This is the body of an air-driven indexing table, 500 a year, for oil mist. Positions are from the centre of the underside, front at -y. The bed has four M8 bolts on a 229 mm square and 12 mm centring sleeves. Two 50 mm rack pistons, 180 long with 26.2 stroke, run along y at x ±68, z 37, at up to 8 bar; they drive a 105 mm central pinion, whose fixed hub has a 138 mm foot, 6.5 thick. A lock piston of 36 mm stands at y -90, with an end cap below z 38 and a 28 mm bush from z 52 to 65. The turning plate, 240 across, has its underside at z 66; the outer wires of its ball race need a square bed reaching radius 126, z 69 to 79. A front plate 216 x 56 x 17 must lie flush; a rear plate, 212 x 68, closes the bores. A 5 mm shift plate ties the lock bolt to the pinion and drops 7 mm with it, in a trench that a cover 72 wide and 4 thick closes from below. It carries an 8 mm cam rod at x -23.5, y -102, which works two sequence valves behind the front plate, at z 50 and 30. The front plate also holds the left rack's throttle and three M8x1 switches. Loads are 5,000 N down, 8,000 N sideways and 400 N m.

Nearly every face is a seat or a bore, so I mill it from 6061-T6 billet, turn the round seats, hone the cylinders and anodise it. The race's 252 mm bed leads to a 270 mm square, with room for the bolt heads in the corners, where it is 69 high. Only the race needs more height, so a 45° boss rises to 84 and leaves 9 mm outside the bed at the middle of each side.

The rack bores pass 3 mm under the floor of the plate's well. At 8 bar that web sees at most about 4 × 0.8 × 25² / (28² − 25²) = 13 MPa, on its upper face, where 6061-T6 yields at about 275, so the table can stay low. The bores run straight through for honing. Air goes to the rear in two straight 5 mm drillings at x -100, which can be gun-drilled.

The hub's foot gets a 7 mm recess, so it stays 0.5 clear of the bed. The lock cylinder and its end cap's seat have 15° lead-ins blended into the wall, so their O-rings aren't cut on the way in. But the piston's O-ring also passes the 3 mm feed hole at z 38, whose edge in the cylinder could nick it if left sharp, so I round that edge by 0.3 after honing.

CAD program (CadQuery, mm):

```python
"""Housing."""

import cadquery as cq
from math import atan2, cos, degrees, hypot, radians, sin, sqrt, tan


def polar(r, *angles):
    return [(r * cos(radians(a)), r * sin(radians(a))) for a in angles]


def both(x, z):
    return [(-x, z), (x, z)]


M4 = (4, 0.7, 3.3)
M6 = (6, 1, 5)
CLEAR = {4: 4.5, 6: 6.6, 8: 9}  # ISO 273 clearance holes
LEAD = 0.5  # chamfer at fits
EDGE = 0.3
RING_LEAD_ANGLE, RING_LEAD_BLEND = 15, 2  # ISO 3601-2 lead-in of a bore that squeezes an O-ring
DOWEL_TIGHT = 0.02  # holes that grip a dowel are reamed under size
SIDE = 270
CORNER_Z = 69
BOSS_Z = 84
HALF = SIDE / 2
CONE_R = HALF + BOSS_Z - CORNER_Z  # foot of the 45 degree boss
MOUNT_PITCH, MOUNT_D, MOUNT_HEAD, MOUNT_SINK = 229, 8.5, 13.5, 9  # for M8 cap screws
MOUNTS = both(MOUNT_PITCH / 2, -MOUNT_PITCH / 2) + both(MOUNT_PITCH / 2, MOUNT_PITCH / 2)
SLEEVE_SEAT = (12, 2.6)  # H7, for centring sleeves in the underside
WELL_R, WELL_Z = 122, 65  # room for the plate
GEAR_ROOM_D = 107
BALL_D = 8
WIRE_D = 2.5
TRACK_R = 121
TRACK_Z = 74
RAIL_OFF = (BALL_D + WIRE_D) / 2 / sqrt(2)
BED = RAIL_OFF + WIRE_D / 2  # half the side of the square bed
STATIONS = 12
STEP = 360 / STATIONS
FOOT_D = 138
FOOT_Z = 7
FOOT_R = 60.5
FOOT_TAP_DEPTH = 15
FOOT_PIN = (6, 12)
FOOT_PIN_DEPTH = 7
FOOT_SCREWS, FOOT_DOWEL = polar(FOOT_R, 60, 120, 240, 300), polar(FOOT_R, 90)
MARK_D, MARK_ANGLE = 2, 247.5  # timing dimple, half a step on from this angle: the pinion's own dimple faces it when the racks are home
HOUSING_MARK = polar(57, MARK_ANGLE + STEP / 2)
RACK_X, RACK_Z = 68, 37
RACK_AXES = both(RACK_X, RACK_Z)
BORE_D = 50
BORE_SEAL, BORE_LEAD = (56, 1.55), 0.8  # seat of an O-ring 52 x 2
LOCK_R = 90
CYLINDER_D = 36
CAP_BORE = 40
CAP_ENTRY = 41.5
LOCK_AT = (0, -LOCK_R)
CEILING_Z = 52
BUSH_D = 28
BUSH_SEAT = (32, 2)
CAP_SEAT = 39  # under the circlip's bore, so that the cap's O-ring passes the groove's edges untouched
CAP_Z = 29
CAP_STEP_Z = 36
CAP_GROOVE = (42.5, 1.85)  # DIN 472 40
TRENCH_W, TRENCH_Z = 32, 25.5
COVER_W = 72
COVER_FRONT = 115
COVER_CORNER = 8
COVER_Z = 4.5
COVER_GAP = 0.3
COVER_SCREWS = both(28, -80)
COVER_TAP_DEPTH = 10
FRONT_T, FRONT_GAP = 17, 0.3  # thickness
FRONT_Y = FRONT_T - HALF
FRONT_OUTLINE = [(-110, 7, 11), (106, 7, 11), (106, 63, 11), (64, 63, 25), (52, 59, 25), (-52, 59, 25), (-64, 63, 25), (-110, 63, 11)]
FRONT_SCREWS = both(91.5, 56.7) + both(88.5, 13.7) + both(33, RACK_Z)
FRONT_TAP_DEPTH = 16
LOCK_SENSOR = (0, 13.5)
RACK_SENSORS, SENSOR_RELIEF = both(61.5, 14.5), 4  # the relief lets a switch be screwed in to 0.7 from its rack
LINE_A, LINE_B = (-100, 50), (-100, 24)  # long drillings to the rear: A goes on to the right rack, B through the throttle to the left
FEED_A, FEED_B = (0, 51.5), (10, 38)  # to the lock cylinder, over and under its piston
LONG_D, FEED_D, FEED_DEPTH, FACE_SEAL = 5, 3, 15, (8, 1.15)  # seats of O-rings 5 x 1.5
BREATHER = (RACK_X - 10, 16, 4, 2)  # links the idle front chambers: half length, z, width, depth
CAM_AT = (-23.5, -102)
CAM_BORE = 8
WING_ROOM = 12.5
VALVES = VALVE_A, VALVE_B = (CAM_AT[0], LINE_A[1]), (CAM_AT[0], 30)
RETURNS, RETURN_D, RETURN_DEPTH = [(-36, LINE_A[1]), (-36, LINE_B[1])], 4, 18  # back to the front plate
VALVE_SEAL = (14, FACE_SEAL[1])
THROAT = (8, 5)
STEM_BORE = 4
SEAT_Y = FRONT_Y + VALVE_SEAL[1]
REAR_SCREWS = both(95, RACK_Z + 23) + both(95, RACK_Z - 23) + [(0, RACK_Z)]
REAR_TAP_DEPTH = 14
LINKS = [((x, SEAT_Y, z), (u - x, hypot(u - x, w - z), w - z), sqrt(2) * hypot(u - x, w - z)) for (x, z), (u, w) in zip(VALVES, RETURNS)]
FRONT = cq.Workplane("XZ", origin=(0, FRONT_Y, 0))
REAR = cq.Workplane(cq.Plane((0, HALF, 0), (1, 0, 0), (0, 1, 0)))


def top(z):
    return cq.Workplane("XY", origin=(0, 0, z))


def under(z=0):
    """Workplane that looks down, for holes from below."""
    return cq.Workplane(cq.Plane((0, 0, z), (1, 0, 0), (0, 0, -1)))


def flipped(places):
    """Places as seen on the underside and the rear, where the local y runs backwards."""
    return [(x, -y) for x, y in places]


def break_rim(d, size=EDGE, angle=45):
    return cq.Solid.makeCone(d / 2 + size, d / 2, size / tan(radians(angle)), dir=(0, 0, -1))


def lead_in(d, size=BORE_LEAD):
    return break_rim(d, size, 30)


def ring_lead_in(d):
    """From the mouth down: cone, blend into the bore."""
    long, blend = LEAD / tan(radians(RING_LEAD_ANGLE)), RING_LEAD_BLEND * tan(radians(RING_LEAD_ANGLE / 2))
    cone = hypot(long, LEAD) - blend
    end = -long - blend
    return (
        cq.Workplane("XZ")
        .moveTo(0, 0)
        .lineTo(d / 2 + LEAD, 0)
        .lineTo(d / 2 + LEAD - cone * sin(radians(RING_LEAD_ANGLE)), -cone * cos(radians(RING_LEAD_ANGLE)))
        .tangentArcPoint((d / 2, end), relative=False)
        .lineTo(0, end)
        .close()
        .revolve(360, (0, 0, 0), (0, 1, 0))
        .val()
    )


def core_depth(thread, depth):
    return depth + 2 * thread[1]


def tap(thread, depth):
    """Sizes of a tapped hole for cboreHole."""
    return thread[2], thread[0], depth, core_depth(thread, depth)


def inner_edges(face):
    return [edge for wire in face.innerWires() for edge in wire.Edges()]


def front_outline(gap):
    """Room for the front plate."""
    plate = FRONT.polyline([p[:2] for p in FRONT_OUTLINE]).close().extrude(FRONT_T)
    for x, z, r in FRONT_OUTLINE:
        plate = plate.edges(cq.selectors.NearestToPointSelector((x, FRONT_Y - FRONT_T / 2, z))).fillet(r)
    return plate.faces(">Y").wires().toPending().offset2D(gap).extrude(FRONT_T, combine=False)


corners = (
    cq.Workplane("XZ")
    .polyline([(HALF, BOSS_Z), (CONE_R, CORNER_Z), (SIDE, CORNER_Z), (SIDE, BOSS_Z)])
    .close()
    .revolve(360, (0, 0, 0), (0, 1, 0))
)
housing = cq.Workplane("XY").box(SIDE, SIDE, BOSS_Z, centered=(True, True, False)).cut(corners)
housing = housing.edges("%LINE").filter(lambda e: e.Center().z < CORNER_Z + EDGE).chamfer(EDGE)
housing = (
    housing.copyWorkplane(top(BOSS_Z))
    .pushPoints([(0, 0)])
    .hole(2 * WELL_R, BOSS_Z - WELL_Z)
    .pushPoints([(0, 0)])
    .cutEach(break_rim(2 * WELL_R).moved, True)
)
housing = housing.cut(top(TRACK_Z - BED).circle(TRACK_R + BED).extrude(2 * BED))
housing = (
    housing.copyWorkplane(top(CORNER_Z))
    .pushPoints(MOUNTS)
    .cboreHole(MOUNT_D, MOUNT_HEAD, MOUNT_SINK, CORNER_Z)
    .pushPoints(MOUNTS)
    .cutEach(break_rim(MOUNT_HEAD).moved, True)
)
housing = housing.copyWorkplane(under()).pushPoints(flipped(MOUNTS)).hole(*SLEEVE_SEAT)
housing = housing.copyWorkplane(top(WELL_Z)).pushPoints(HOUSING_MARK).cutEach(break_rim(0, MARK_D / 2).moved, True)

# from below: pinion room, seat of the flange, trench of the shift plate, cover recess
housing = housing.copyWorkplane(under()).pushPoints([(0, 0)]).cboreHole(GEAR_ROOM_D, FOOT_D, FOOT_Z, WELL_Z)
trench = cq.Workplane("XY").center(0, -LOCK_R / 2).slot2D(LOCK_R + TRENCH_W, TRENCH_W, 90).extrude(TRENCH_Z)
wing_x, wing_y = LOCK_AT[0] - CAM_AT[0], LOCK_AT[1] - CAM_AT[1]
wing = (
    cq.Workplane("XY")
    .center(CAM_AT[0] + wing_x / 2, CAM_AT[1] + wing_y / 2)
    .slot2D(hypot(wing_x, wing_y) + WING_ROOM, WING_ROOM, degrees(atan2(wing_y, wing_x)))
    .extrude(TRENCH_Z)
)
cover = (
    cq.Workplane("XY", origin=(0, -COVER_FRONT - COVER_GAP, 0))
    .box(COVER_W + 2 * COVER_GAP, COVER_FRONT - 30, COVER_Z, centered=(True, False, False))
    .edges("|Z")
    .fillet(COVER_CORNER + COVER_GAP)
)
housing = housing.cut(trench).cut(wing).cut(cover)
housing = housing.newObject(inner_edges(housing.faces("<Z").val())).chamfer(EDGE)
housing = (
    housing.copyWorkplane(under(FOOT_Z))
    .pushPoints(flipped(FOOT_SCREWS))
    .cboreHole(*tap(M6, FOOT_TAP_DEPTH))
    .pushPoints(flipped(FOOT_DOWEL))
    .hole(FOOT_PIN[0] - DOWEL_TIGHT, FOOT_PIN_DEPTH)
)
housing = housing.copyWorkplane(under(COVER_Z)).pushPoints(flipped(COVER_SCREWS)).cboreHole(*tap(M4, COVER_TAP_DEPTH))

# lock cylinder
for d, depth in (
    (CAP_ENTRY, TRENCH_Z),
    (CAP_BORE, CAP_Z),
    (CAP_SEAT, CAP_STEP_Z),
    (CYLINDER_D, CEILING_Z),
    (BUSH_SEAT[0], CEILING_Z + BUSH_SEAT[1]),
    (BUSH_D, WELL_Z),
):
    housing = housing.copyWorkplane(under()).pushPoints(flipped([LOCK_AT])).hole(d, depth)
for tool, z in (
    (lead_in(CAP_BORE, LEAD), TRENCH_Z),
    (ring_lead_in(CAP_SEAT), CAP_Z),
    (ring_lead_in(CYLINDER_D), CAP_STEP_Z),
):
    housing = housing.copyWorkplane(under(z)).pushPoints(flipped([LOCK_AT])).cutEach(tool.moved, True)
housing = housing.copyWorkplane(top(WELL_Z)).pushPoints([CAM_AT]).hole(CAM_BORE, WELL_Z)
housing = housing.copyWorkplane(top(CAP_Z)).pushPoints([LOCK_AT]).hole(*CAP_GROOVE)

# front: recess, rack bores, air passages
housing = housing.cut(front_outline(FRONT_GAP))
housing = housing.newObject(inner_edges(housing.faces("<Y").val())).chamfer(EDGE)
housing = (
    housing.copyWorkplane(FRONT)
    .pushPoints([(0, BREATHER[1])])
    .slot2D(2 * BREATHER[0] + BREATHER[2], BREATHER[2])
    .cutBlind(-BREATHER[3])
    .pushPoints(RACK_AXES)
    .hole(BORE_D, SIDE)
    .pushPoints(FRONT_SCREWS)
    .cboreHole(*tap(M6, FRONT_TAP_DEPTH))
    .pushPoints([LINE_A, LINE_B])
    .cboreHole(LONG_D, *FACE_SEAL, SIDE)
    .pushPoints([FEED_A, FEED_B])
    .cboreHole(FEED_D, *FACE_SEAL, FEED_DEPTH)
    .pushPoints([LOCK_SENSOR])
    .hole(CLEAR[8], FEED_DEPTH)
    .pushPoints(RACK_SENSORS)
    .hole(CLEAR[8], SENSOR_RELIEF)
)

# sequence valves
housing = (
    housing.copyWorkplane(FRONT)
    .pushPoints(VALVES)
    .hole(*VALVE_SEAL)
    .pushPoints(VALVES)
    .hole(THROAT[0], VALVE_SEAL[1] + THROAT[1])
    .pushPoints(VALVES)
    .hole(STEM_BORE, CAM_AT[1] - FRONT_Y)
    .copyWorkplane(FRONT.workplane(offset=-VALVE_SEAL[1] - THROAT[1]))
    .pushPoints(VALVES)
    .cutEach(break_rim(STEM_BORE, LEAD).moved, True)
    .copyWorkplane(FRONT)
    .pushPoints(RETURNS)
    .cboreHole(RETURN_D, *FACE_SEAL, RETURN_DEPTH)
)
for at, way, depth in LINKS:
    housing = housing.cut(cq.Solid.makeCylinder(FEED_D / 2, depth, cq.Vector(*at), cq.Vector(*way)))

# rear: seal seats with a lead-in for the piston seals
housing = (
    housing.copyWorkplane(REAR)
    .pushPoints(flipped(RACK_AXES))
    .hole(*BORE_SEAL)
    .copyWorkplane(REAR.workplane(offset=-BORE_SEAL[1]))
    .pushPoints(flipped(RACK_AXES))
    .cutEach(lead_in(BORE_D).moved, True)
    .copyWorkplane(REAR)
    .pushPoints(flipped([LINE_A, LINE_B]))
    .hole(*FACE_SEAL)
    .pushPoints(flipped(REAR_SCREWS))
    .cboreHole(*tap(M6, REAR_TAP_DEPTH))
)

# the lock piston's O-ring passes the mouth of the lower feed on its way in, so no sharp edge there
feed_mouth = cq.Vector(FEED_B[0], LOCK_AT[1] - sqrt((CYLINDER_D / 2) ** 2 - FEED_B[0] ** 2), FEED_B[1])
housing = housing.edges().filter(lambda e: (e.Center() - feed_mouth).Length < FEED_D).fillet(EDGE)

result = housing
```
